A round torch body has to be clamped by hand against a flat plate, and slid or turned after slackening. Design the piece that pulls it in.

The body is phenolic laminate, 50.8 across. Its axis is 25.4 from the plate, which is 76 wide and 38 high. Two M6 studs stand out of the plate, 31.5 either side of the axis and 58 long. Wing nuts on them give about 250 N each, and need room for fingers.

The laminate must not be dented by an edge. Hot, dusty workshop; frequent setting. Annual need: 40.

A 90° vee touches a round body along two lines, and with the plate that makes three, so the torch can't rock. It also accepts a body slightly over or under size, which a half-round saddle doesn't.

The strap is 3 mm S235, cut, folded and zinc plated, with its holes drilled in a jig after folding. It is 38 wide, like the plate, to spread the load along the laminate. The lines of contact fall on the flat flanks, about 3 mm short of the outer bends, so no edge digs in.

The ears lie 39.4 from the plate. They never bottom, and the wing nuts stand well out on their studs. Holes of 6.6 let the strap settle on the body.

The strap is bent most at the lines of contact: 250 N with a lever of 12.5 gives 3.1 N m on 57 mm³, or 55 MPa. The outer corners are rounded to 5 for the operator's hands.

CAD program (CadQuery, mm):

```python
"""Vee strap. The torch's axis is the z axis, and the plate's face lies at y = 25.4."""

import math
import cadquery as cq

CLEAR = {3: 3.4, 4: 4.5, 5: 5.5, 6: 6.6, 8: 9, 10: 11, 12: 13.5, 16: 17.5}

NOZZLE_D = 50.8
STUDS, VEE_T, VEE_EAR = [(-31.5, 0), (31.5, 0)], 3, 15.5

apex = (NOZZLE_D + VEE_T) / math.sqrt(2)
bend = apex - VEE_EAR
top, bottom = -VEE_EAR + VEE_T / 2, -VEE_EAR - VEE_T / 2
shift = VEE_T / 2 * math.tan(math.radians(22.5))  # mitre at the ear bends
rise = VEE_T / math.sqrt(2)  # mitre at the apex

# Bent sheet, with sharp bends at first
strap = (
    cq.Workplane("XY")
    .polyline([
        (-42, top),
        (-bend + shift, top),
        (0, -apex + rise),
        (bend - shift, top),
        (42, top),
        (42, bottom),
        (bend + shift, bottom),
        (0, -apex - rise),
        (-bend - shift, bottom),
        (-42, bottom),
    ])
    .close()
    .extrude(19, both=True)
)

# Inside, then outside of the bends
strap = (
    strap.edges("|Z and (not (<Y or >Y))")
    .filter(lambda e: abs(e.Center().x) < 41)
    .fillet(VEE_T)
)
strap = (
    strap.edges("|Z and (<Y or >Y)")
    .filter(lambda e: abs(e.Center().x) < 41)
    .fillet(2 * VEE_T)
)

# Ear corners
strap = strap.edges("|Y").fillet(5)

# Stud holes
holes = (
    cq.Workplane("XZ")
    .pushPoints(STUDS)
    .circle(CLEAR[6] / 2)
    .extrude(VEE_EAR + VEE_T)
)

result = strap.cut(holes)
```
